This link rides on the elbow of a palletizing robot and joins the two rods that keep the load level. It sits on the robot's right. Measure from its pivot axis, and outward from the arm's middle plane.

It turns on a 50 mm journal, on two taper roller bearings 50 × 90 × 21.75 that lie at 195 to 216.75 and 270.25 to 292. A 90 mm seal goes in at the inner end, and a 90 mm cap closes the outer end at 300. The robot's arm comes out to 176.

The rear rod's pin sits 392.7 behind and 162.6 above the pivot, on a face at 354 that looks outward. The front rod's pin sits 344.7 ahead and 289.3 above, on a face at 194 that looks inward. Each pin has a 36 mm stem, 15 long, and an M12 screw. The rods load them with 3.3 and 3.9 kN, either way. Every kilogram here loads the shoulder drive. We need 1,000 a year, for indoor use.

The loads are modest and the weight hangs at the end of an arm, so aluminium A356 suits better than iron. The three-cornered shape, with bosses facing opposite ways, is a natural sand casting.

The two rods run 212 mm apart across the link, so they twist it as well as bend it. The body is therefore a wedge, thin at the front pin and deepest at the rear one, which sits far outboard. It is hollowed from the inner side. That leaves a 22 mm back, with 7 mm under the lifting recess, a rim 17 mm thick at the parting and two ribs, 14 mm thick at the mouth and about 18 at the back. The pockets are up to 118 mm deep, and with straight walls their core wouldn't pull cleanly from its box. So the walls and ribs have 1.5° of draft, which comes to 3 mm on the deepest wall, and the pockets narrow toward the back.

The hub has a bearing bore from each end, 0.03 mm under 90 so that the outer rings sit tight. The metal between them forms their shoulders. The M12 threads start below the pins' stems. The front one is 26 mm long, and the rear one runs out into the hollow after 25 mm. The screws fill 21 mm of them, 1.7 times their diameter, since aluminium threads are weak. The faces have 3 mm for machining, and the cored hole through the hub leaves at least 4 mm in the bores.

The model, in build123d:

```python
"""Rocker. The pivot is the y axis, with y = 0 in the arm's middle plane; x points ahead, z up and -y outward."""

import math
from types import SimpleNamespace as Sizes
from build123d import *

LUG_R, LUG_ANGLE = 425, 157.5  # lower levelling loop
HORN_R, HORN_ANGLE = 450, 40  # upper levelling loop
DRAFT, STOCK, LEAD_IN = 1.5, 3, 0.8
RING_GRIP = 0.03
PITCH = {3: 0.5, 4: 0.7, 5: 0.8, 6: 1, 8: 1.25, 10: 1.5, 12: 1.75, 16: 2, 20: 2.5, 24: 3}
DRILL_POINT = 140


def polar(r, angle):
    return r * math.cos(math.radians(angle)), r * math.sin(math.radians(angle))


def side(y, x=0, z=0, way=None):
    """A face square to the arm's axes, which looks away from the middle unless told."""
    return Plane((x, y, z), x_dir=(1, 0, 0), z_dir=(0, way or math.copysign(1, y), 0))


LUG, HORN = polar(LUG_R, LUG_ANGLE), polar(HORN_R, HORN_ANGLE)
MIDDLE = [(0, 0)]
ROCKER_BEARING = (50, 90, 21.75)
ROCKER_IN = 180
ROCKER_OUT = 300
ROCKER_COLLAR = 195
RING_NUT_Y = 292
ROCKER_PARTING = -232
LOWER_ROD_Y = -380
UPPER_ROD_Y = -168
PIN_REACH, PIN_STEM, PIN_STEM_L = 26, 36, 15  # from a link's face to the middle of the eye; the stem in the link


def belt(*circles):
    """The face inside a taut line laid anticlockwise round circles (x, y, r); a negative radius makes a hollow bend."""
    spans = []
    for (x0, y0, r0), (x1, y1, r1) in zip(circles, circles[1:] + circles[:1]):
        out = math.atan2(y1 - y0, x1 - x0) - math.acos((r0 - r1) / math.hypot(x1 - x0, y1 - y0))
        spans.append(out)
    edges = []
    for k, (x, y, r) in enumerate(circles):
        start, end, after = spans[k - 1], spans[k], circles[(k + 1) % len(circles)]
        sweep = (end - start) % math.tau if r > 0 else -((start - end) % math.tau)
        points = [(x + r * math.cos(a), y + r * math.sin(a)) for a in (start, start + sweep / 2, end)]
        edges += [Edge.make_three_point_arc(*points), Edge.make_line(points[2], (after[0] + after[2] * math.cos(end), after[1] + after[2] * math.sin(end)))]
    return Face(Wire(edges))


def outline(*corners):
    """The face inside corners (x, y), or (x, y, r) where a corner is rounded."""
    points, bends = [Vector(*c[:2]) for c in corners], []
    for k, corner in enumerate(corners):
        here = points[k]
        if len(corner) == 2:
            bends.append([here])
            continue
        back, on = (points[k - 1] - here).normalized(), (points[(k + 1) % len(points)] - here).normalized()
        half, r = math.acos(back.dot(on)) / 2, corner[2]
        bends.append([here + back * (r / math.tan(half)), here + (back + on).normalized() * (r / math.sin(half) - r), here + on * (r / math.tan(half))])
    edges = []
    for bend, after in zip(bends, bends[1:] + bends[:1]):
        edges += [Edge.make_three_point_arc(*bend)] if len(bend) > 1 else []
        edges.append(Edge.make_line(bend[-1], after[0]))
    face = Face(Wire(edges))
    return face if face.normal_at().Z > 0 else -face


def oblong(x0, x1, y0, y1, r=0):
    return outline(*[(x, y, r) if r else (x, y) for x, y in ((x0, y0), (x1, y0), (x1, y1), (x0, y1))])


def curved_slot(r, width, start, end):
    """A slot with round ends that lies outside the radius r, anticlockwise between two angles."""
    outer, inner = ([polar(radius, angle) for angle in (start, (start + end) / 2, end)] for radius in (r + width, r))
    tips = [Vector(polar(r + width / 2, angle)) + Vector(polar(width / 2, angle + turn)) for angle, turn in ((start, -90), (end, 90))]
    return Face(Wire([Edge.make_three_point_arc(*arc) for arc in (outer, (outer[2], tips[1], inner[2]), inner[::-1], (inner[0], tips[0], outer[0]))]))


SIDE_VIEW = Plane.XZ  # x to the right, z up; its own z is -y


def slab(face, start, end, edge=0, draft=DRAFT, view=Plane.XY):
    """A face drawn from start to end along the view's normal, with draft and a rounded far edge."""
    way = view.z_dir * math.copysign(1, end - start)
    base = view.offset(start) * (face if end > start else -face)
    solid = Solid.extrude_taper(base, way * abs(end - start), draft) if draft else Solid.extrude(base, way * abs(end - start))
    return solid.fillet(edge, solid.faces().sort_by(Axis((0, 0, 0), way))[-1].edges()) if edge else solid


def cheek(face, y0, y1, edge=0, draft=DRAFT):
    """A slab of a side outline (x, z), from y0 to y1."""
    return slab(face, -y0, -y1, edge, draft, SIDE_VIEW)


def prism(face, start, end, view=Plane.XY):
    return slab(face, start, end, 0, 0, view)


def spun(corners, plane=Plane.XY):
    """A half section (r, z) turned about the plane's normal."""
    return plane * Solid.revolve(Plane.XZ * outline(*corners), 360, Axis.Z)


def boss(plane, r, height, edge=3, draft=DRAFT):
    """A round boss with draft, whose top lies in the plane."""
    return spun([(0, -height), (r + height * math.tan(math.radians(draft)), -height), (r, 0, edge), (0, 0)], plane)


def dimple(plane):
    """The cast start of a rod pin's bore."""
    return spun([(0, -12), (13, -12, 4), (15, 8), (0, 8)], plane)


def barrel(x, z, r, y0, y1, edge, parting=0):
    """A hub across a link, drafted both ways from the parting."""
    slope = math.tan(math.radians(DRAFT))
    return spun([(0, y0), (r - (parting - y0) * slope, y0, edge), (r, parting), (r - (y1 - parting) * slope, y1, edge), (0, y1)], side(0, x, z, 1))


def rod(plane, d, z0, z1):
    return Solid.make_cylinder(d / 2, z1 - z0, plane.offset(z0))


def seat(plane, d, depth=0, spots=MIDDLE, cored=0, above=STOCK + 1, fit=False, island=0):
    """A round face, recess or bore; cored: the diameter that is open already; island: a spigot left standing. A fit has a lead-in."""
    return Sizes(kind="seat", plane=plane, spots=spots, d=d, depth=depth, cored=cored, above=above, fit=fit, island=island)


def holes(plane, spots, d, depth, above=0, flat=False, ream=False, point=DRILL_POINT):
    return Sizes(kind="hole", plane=plane, spots=spots, d=d, depth=depth, above=above, flat=flat or d > 25, ream=ream, thread=0, point=point)


def spot_faces(plane, spots, d, depth=0, above=0):
    return holes(plane, spots, d, depth, above, flat=True)


def tapped(plane, spots, size, length, above=0, pitch=None, drilled=None):
    pitch = pitch or PITCH[size]
    return Sizes(kind="hole", plane=plane, spots=spots, d=round(size - pitch + 0.001, 1), depth=drilled or length + 2 * pitch, above=above, flat=False, ream=False, thread=size, pitch=pitch, length=length, point=DRILL_POINT)


def cutter(cut):
    """The metal that one feature takes away, about its own middle."""
    if cut.kind == "pad":
        w, h = cut.size
        return prism(oblong(-w / 2, w / 2, -h / 2, h / 2, cut.r), -cut.depth, cut.above)
    if cut.kind == "rim":
        return prism(curved_slot(cut.r, cut.d, *cut.angles), -cut.depth, cut.above)
    r = cut.d / 2
    if cut.kind == "seat":
        hub = cut.island / 2
        mouth = [(r, -LEAD_IN), (r + LEAD_IN, 0), (r + LEAD_IN, cut.above)] if cut.fit and not hub else [(r, cut.above)]
        points = [(hub, -cut.depth), (r, -cut.depth), *mouth, (hub, cut.above)]
    else:
        point = 0 if cut.flat else r / math.tan(math.radians(cut.point / 2))
        mouth = [(r, -cut.length), (cut.thread / 2, -cut.length), (cut.thread / 2, cut.above)] if cut.thread else [(r, cut.above)]
        points = [(0, -cut.depth - point), (r, -cut.depth), *mouth, (0, cut.above)]
    return spun(list(dict.fromkeys(points)))


def machine(cuts):
    """Takes the features from the part that is being built, one after the other."""
    for cut in cuts:
        tool = cutter(cut)
        add([cut.plane.location * Pos(*spot) * tool for spot in cut.spots], mode=Mode.SUBTRACT)


def pin_seat(plane, length=26):
    """The seat of a rod pin: a face, the stem's bore and the thread of its screw."""
    return [seat(plane, 116), seat(plane, PIN_STEM, PIN_STEM_L + 1, fit=True), tapped(plane.offset(-PIN_STEM_L - 1), MIDDLE, 12, length)]


ROCKER_REAR, ROCKER_FRONT = side(LOWER_ROD_Y + PIN_REACH, *LUG), side(UPPER_ROD_Y - PIN_REACH, *HORN, way=1)
ROCKER_BENDS = [(0, 0, 82), (*HORN, 48), (30, 862, -600), (-190, 10, 236), (*LUG, 40)]
ROCKER_SIDE, ROCKER_HOLLOW = [belt(*[(x, z, r - wall) for x, z, r in ROCKER_BENDS]) for wall in (0, 16)]  # 16 at the hollow's mouth, and with draft 17 at the parting
ROCKER_SLOPE = Plane((0, -290, 0), z_dir=(0.115, -1, 0))


def rocker_outside():
    with BuildPart() as part:
        wedge = cheek(ROCKER_SIDE, ROCKER_PARTING, -370, draft=3).split(ROCKER_SLOPE, Keep.BOTTOM)  # thickest at the rear pin
        add(wedge.fillet(14, wedge.faces().filter_by(GeomType.PLANE).sort_by(SortBy.AREA)[-2].edges()))
        add(cheek(ROCKER_SIDE, ROCKER_PARTING, ROCKER_FRONT.origin.Y - 3, 12))
        add(barrel(0, 0, 66, -ROCKER_OUT - STOCK, STOCK - ROCKER_IN, 4, ROCKER_PARTING))
        add(boss(ROCKER_REAR.offset(STOCK), 29, 50))
        add(boss(ROCKER_FRONT.offset(STOCK), 32, 20))
        add([dimple(ROCKER_REAR), dimple(ROCKER_FRONT)], mode=Mode.SUBTRACT)
        add(cheek(oblong(-92, -8, 180, 226, 18), -320, -284, 5, 12), mode=Mode.SUBTRACT)  # lifting recess
    return part.part


def rocker_cores():
    """The bore, and ribbed pockets on the inner side, with draft toward the back"""
    with BuildPart() as part:
        add(cheek(ROCKER_HOLLOW, ROCKER_FRONT.origin.Y, -340).split(ROCKER_SLOPE.offset(-22), Keep.BOTTOM))
        add([boss(side(-ROCKER_IN, way=1), 68, 170), boss(ROCKER_FRONT.offset(10), 35, 100), *[Rot(0, -angle, 0) * cheek(oblong(0, 310, -11, 11), -350, -150) for angle in (68, 128)]], mode=Mode.SUBTRACT)  # the ribs are 14 thick at the mouth
        add([rod(side(0, way=-1), 72, 140, 350), rod(side(0, way=-1), 98, 226, 261)])
    return part.part


ROCKER_CUTS = [
    seat(side(-ROCKER_IN, way=1), 140, cored=72), seat(side(-ROCKER_IN, way=1), ROCKER_BEARING[1] - RING_GRIP, ROCKER_COLLAR + ROCKER_BEARING[2] - ROCKER_IN, cored=72, fit=True), seat(side(-ROCKER_IN, way=1), 80, 62, cored=72), *pin_seat(ROCKER_FRONT),
    seat(side(-ROCKER_OUT), 136, cored=72), seat(side(-ROCKER_OUT), ROCKER_BEARING[1] - RING_GRIP, ROCKER_OUT - RING_NUT_Y + ROCKER_BEARING[2], cored=72, fit=True), seat(side(-ROCKER_OUT), 80, 62, cored=72), *pin_seat(ROCKER_REAR, 31),
    spot_faces(side(-238, *HORN), MIDDLE, 44, above=20),
]

with BuildPart() as part:
    add(rocker_outside())
    add(rocker_cores(), mode=Mode.SUBTRACT)
    machine(ROCKER_CUTS)

result = part.part
```
